Two arms on a switch's 25 mm operating shaft hold a rubber buffer between them, which touches a fixed bar at the end of the handle's 65° swing. The buffer is 22 in diameter, on a 10 m6 pin parallel to the shaft and 59 from its axis. Along the shaft, counted from the buffer's middle, each arm finds room between a lever's hub that ends at 25 and a frame plate at 49. The bar pushes back with about 65 N, mostly on one arm; the handle's torque is taken elsewhere. The arms must stay put on the shaft over 1,000 operations. Output is 2,400 a year.

With 65 N at 59 mm the arm has only 4 N·m to carry, so strength doesn't set its size. Fixing it to the shaft does. I use an 8 mm spring pin across the shaft, which can't work loose. A plate 12 thick leaves 2 on each side of that hole, and stays well inside the 24 of room.

The head round the shaft is 41 across, so a standard 40 long pin lies just below its surface. The pin hole runs square to the arm, clear of the web.

The outer end has a radius of 10.5 against the buffer's 11. The rubber therefore touches first, by 0.5, and the steel follows only if it is squeezed.

The outline is two circles and their tangents, laser cut from S235. The 25.1 and 10 bores are finished afterwards, since the buffer's pin is a press fit.

The part in FreeCAD (millimetres):

```python
"""Yoke arm. The origin lies on the shaft's axis, in the middle of the arm's thickness; in place that is 36 to either side of the buffer's middle."""

import math
import FreeCAD as App
import Part
from FreeCAD import Vector

X = Vector(1, 0, 0)


def polar(radius, angle, centre=Vector(0, 0, 0)):
    """The point at a radius and an angle about a centre, counted from -y toward +z."""
    return centre + Vector(0, -radius * math.cos(math.radians(angle)), radius * math.sin(math.radians(angle)))


HUB_BORE = 25.1
CROSS_PIN_D = 8
YOKE = (59, 62)
YOKE_T = 12
YOKE_D = 22


def web(a, r, b, s, angle):
    """Round eyes (centre, radius), b at an angle from a, and the web between their tangents."""
    lean = math.degrees(math.acos((r - s) / a.distanceToPoint(b)))
    a1, a2 = polar(r, angle + lean, a), polar(r, angle - lean, a)
    b1, b2 = polar(s, angle + lean, b), polar(s, angle - lean, b)
    return Part.Face(Part.Wire([
        Part.Arc(a1, polar(r, angle + 180, a), a2).toShape(),
        Part.LineSegment(a2, b2).toShape(),
        Part.Arc(b2, polar(s, angle, b), b1).toShape(),
        Part.LineSegment(b1, a1).toShape(),
    ]))


def bore(d, centre):
    """Hole right through, parallel to the shafts."""
    return Part.makeCylinder(d / 2, 2 * YOKE_T, centre - X * YOKE_T, X)


def cross_hole(d, angle=0, reach=30):
    """A hole across the shaft's axis."""
    return Part.makeCylinder(d / 2, 2 * reach, polar(reach, angle), polar(-1, angle))


YOKE_PIN_ANGLE = YOKE[1] + 90

hub = Vector(0, 0, 0)
pin = polar(*YOKE)

profile = web(hub, 20.5, pin, YOKE_D / 2 - 0.5, YOKE[1])
arm = profile.translated(X * (-YOKE_T / 2)).extrude(X * YOKE_T)
arm = arm.cut(bore(HUB_BORE, hub))
arm = arm.cut(bore(10, pin))
arm = arm.cut(cross_hole(CROSS_PIN_D, YOKE_PIN_ANGLE))

result = arm
Part.show(result)
```
